- Soft end of a hand clamp's plunger. At each belt change of a grinder it meets an aluminium slider and pushes it back against a spring. If a belt breaks, the slider runs into it.
- Datum: a steel washer, 24 across, on the plunger's end, which has an M8 thread on its axis.
- The slider's flat face, 35 wide, rests 22 from the datum. At least 8 of that must stay free, for long belts.
- Plunger stroke is 25, and the slider must be moved by 11 or more.
- Push: up to 398 N, held while the belt is off.
- No metal may meet the slider first.
- A plate lies 24 below the axis.
- Abrasive dust; 150 a year.

Length is the main choice. Anything from 8 to 14 satisfies both the free gap and the travel; 12 leaves a gap of 10 and moves the slider 15 before the rubber gives.

It is natural rubber, press moulded, 26 across at the washer and 24 at the nose. That taper lets it leave a simple mould, and nothing is undercut.

An M8 button screw holds it from the front. Its head sits in a 16 recess that starts 5 above the washer, so, being 4.4 high, it lies 2.6 below the rubber's face and the rubber always touches first. The 10 hole has room for a steel sleeve round the screw, so the screw tightens on steel and doesn't squash the floor.

The ring that meets the slider is narrow, and 398 N will press it hard. If it gives by 2.6, the screw's head takes the rest, and the slider still moves 12.4.

CAD program (CadQuery, mm):

```python
"""Bumper."""

import cadquery as cq

BUMPER_D = 26
BUMPER_H = 12
BUMPER_FLOOR = 5
BUMPER_RECESS = 16
SLEEVE = (10, 8.2, BUMPER_FLOOR)  # lets the screw clamp through steel

bumper = (
    cq.Workplane("XZ")
    .polyline([
        (0, 0),
        (BUMPER_D / 2, 0),
        (BUMPER_D / 2 - 1, BUMPER_H),
        (0, BUMPER_H),
    ])
    .close()
    .revolve(360, (0, 0), (0, 1))
    .edges(">Z")
    .fillet(1.5)
    .faces(">Z")
    .workplane(origin=(0, 0, BUMPER_H))
    .cboreHole(SLEEVE[0], BUMPER_RECESS, BUMPER_H - BUMPER_FLOOR)
)

result = bumper
```
